- Stiffens the soft end of a fruit hose where apples drop into a crate, and carries a set of thin rubber flaps that slow them.
- The hose cuff has a bore of 99.92 mm and is 36.5 mm long.
- Two rings and two flap discs, each disc 0.5 mm thick and 99.6 mm across, are stacked in it and bonded face to face. The flaps hinge inside a 93 mm circle.
- A 10 mm wide hose clamp is drawn tight round the cuff, centred 8.75 mm from its lower end.
- Apples up to 85 mm pass through and may touch the wall.
- Needed: 20 a year.

A plain hoop does all of this. Its outside is 100 mm, so it pushes into the slightly smaller cuff and stays put until the clamp is closed. At 17.5 mm high, two rings and two discs fill 36 mm of the cuff. The lower ring then reaches past both edges of the clamp band, so the band presses on a backed wall over its full width.

The wall is 2.4 mm. That leaves a bore of 95.2 mm, 5 mm clear all round the largest apple, and an end face wide enough to bond the flap disc's rim. The bore also stays outside the 93 mm hinge circle, so the flaps bend freely.

Twenty rings a year do not pay for a mould. PETG is printed with the ring standing on its end face: the wall rises straight and needs no support.

CAD program (CadQuery, mm):

```python
"""Outlet ring. Carries a fruit buffer inside the hose's lower cuff, and backs the clamp."""

import cadquery as cq

NECK_D = 100
FUNNEL_WALL = 2.4
FLAP_T = 0.5
HOSE_CUFF = 36
OUTLET_RING = HOSE_CUFF / 2 - FLAP_T

result = (
    cq.Workplane("XY")
    .circle(NECK_D / 2)
    .circle(NECK_D / 2 - FUNNEL_WALL)
    .extrude(OUTLET_RING)
)
```
